The body of an 88 mm joint drive holds the motor's stator and joins the gear ring in front to the rear cover; a walking robot has seven of them, 420 a year, for indoor use. Measured back from the gear ring's face, the ring enters with a Ø70 spigot 2 mm deep and a Ø64.4 collar that reaches to 13 mm, the Ø70 lamination stack lies from 17.5 to 33.5 mm with Ø64 end turns from 14 to 37 mm that need 1 mm from metal, and the cover seats at 39 mm with a Ø70 spigot 1.5 mm deep. M3 screws on an 81 mm circle enter 6.1 mm from the front (eight, from 22.5°) and up to 7 mm from the rear (sixteen, from 0°); the drive slides into bores of Ø88.5 in the shin and Ø90 in the thigh, and at the waist eight of the rear screws carry the upper body and 85 N m about the axis.

Everything here is round and on one axis, so it is a turned tube, in 7075 because M3 threads carry the upper body: 85 / (8 × 0.0405) = 262 N across each screw.

- The outside is Ø87.8, which slides into the tighter bore, of Ø88.5, with 0.35 mm all round.
- The bore is Ø70.05 and leaves a bond line for the stator. It also centres both spigots.
- A ledge 2 mm wide, from 3 to 17.5 mm, sets the stack's place. Its Ø66.05 bore clears the end turns by 1 mm and lets the gear ring's collar through.
- The threads are 7.85 mm deep in front and 9.55 mm at the rear, more than the screws reach.
- The 8.9 mm wall is needed only at the screws. Eight Ø5.5 holes, 27 mm deep between the front screws, take out about 15 g and leave 1.7 mm of wall on each side.

The part in OpenSCAD (millimetres):

```openscad
// Medium housing. z runs back from the drive's output face; the gear ring's face, where the housing begins, is at z = 22.

$fn = 96;
eps = 0.01;

SLIP = 0.2;
GLUE = 0.05;  // bond line, on the diameter
LEAD = 0.4;  // lead-in chamfer
PITCH = 0.5;

d = 88;
face = 11;  // the mounting face
ring_at = [19, 22];  // the reducer's flange, between front cover and housing
rear = 61;  // the housing's end
stator = [70, 43, 36, 59];  // outside, bore, from, to
end_turn = 3.5;  // how far the winding stands out of the stack at each end
rim = [3, 40.5];  // cover screws: size, radius
front_screws = [8, 22.5, 14];  // count, first angle, length
rear_screws = [8, 0, 8];

stack = stator[2] + end_turn;
ledge = 2;  // how wide the housing bears on the stack
front_seat = face + rim[0] + 0.1;  // where the heads of the front screws bear

front = ring_at[1];
r = (d - SLIP) / 2;
bore = (stator[0] + GLUE) / 2;
m = rim[0];
pilot = front + 1.5 * ledge;
front_end = front_seat + front_screws[2] + 3.5 * PITCH;
rear_end = rear - 2.6 * m - 3.5 * PITCH;

// Spaced evenly on a circle, from the open face at a to the bottom at b.
module holes(d, radius, count, start, a, b) {
    for (k = [0 : count - 1])
        rotate([0, 0, start + k * 360 / count])
            translate([radius, 0, a < b ? a - eps : b])
                cylinder(d = d, h = abs(b - a) + eps);
}

module body() {
    rotate_extrude($fn = 240)
        polygon([
            [bore + 0.3, front],
            [r - LEAD, front],
            [r, front + LEAD],
            [r, rear - LEAD],
            [r - LEAD, rear],
            [bore + LEAD, rear],
            [bore, rear - LEAD],
            [bore, stack],
            [bore - ledge, stack],
            [bore - ledge, pilot],
            [bore, pilot],
            [bore, front + 0.3]
        ]);
}

difference() {
    body();
    holes(m, rim[1], front_screws[0], front_screws[1], front, front_end);
    holes(m, rim[1], rear_screws[0], rear_screws[1], rear, rear_end);
    holes(m, rim[1], rear_screws[0], rear_screws[1] + 180 / rear_screws[0], rear, rear_end);
    // lightened between the screws
    holes(m + 2.5, (r + bore) / 2, front_screws[0], front_screws[1] + 180 / front_screws[0], front, rear_end - 2);
}
```
